- Fixed counter-face of a spring-applied holding brake in a motor.
- A friction disc, 56 mm across, is pressed on one side with 480 N. Half of the 9 N·m brake torque passes into this piece.
- It rests on three spacers, 7 mm across, on a 65 mm circle, 120° apart about the shaft's axis. An M4 screw with a 7.6 mm head goes through at each.
- A hub 36 mm across turns in the middle at up to 4,500 rpm.
- Wires run past 37.3 mm from the axis.
- The face must be flat, since the brake's air gap is only 0.2 mm.
- Dry, up to about 100 °C. Make 2,000 a year.

This is a flat ring with three holes, so it is laser-cut from 3 mm S235 sheet. At 2,000 a year a stamping die has little to save. Sheet is not flat enough beside a 0.2 mm air gap, so both faces are ground, which leaves 2.8 mm.

The 38 mm bore clears the turning hub by 1 mm a side. It is kept that small because the ring between 38 and 56 mm is the friction face. The outside is 74 mm: that carries metal 2.25 mm beyond the screw holes and stays inside the wires.

The holes are 4.5 mm for M4. The screws clamp the plate on its spacers, so 4.5 N·m passes by friction there: 4.5 / 0.0325 = 138 N over three screws. Nothing on the plate has a front or a back, so it cannot be fitted the wrong way round.

The part in CadQuery (millimetres):

```python
"""Brake plate."""

import cadquery as cq

M4_CLEAR = 4.5
BRAKE_D = 74
BRAKE_PCD = 65
PLATE_T = 2.8
PLATE_BORE = 38
SPACER_ANGLE = 60

result = (
    cq.Workplane("XY")
    .circle(BRAKE_D / 2)
    .circle(PLATE_BORE / 2)
    .polarArray(BRAKE_PCD / 2, SPACER_ANGLE, 360, 3)
    .circle(M4_CLEAR / 2)
    .extrude(PLATE_T)
)
```
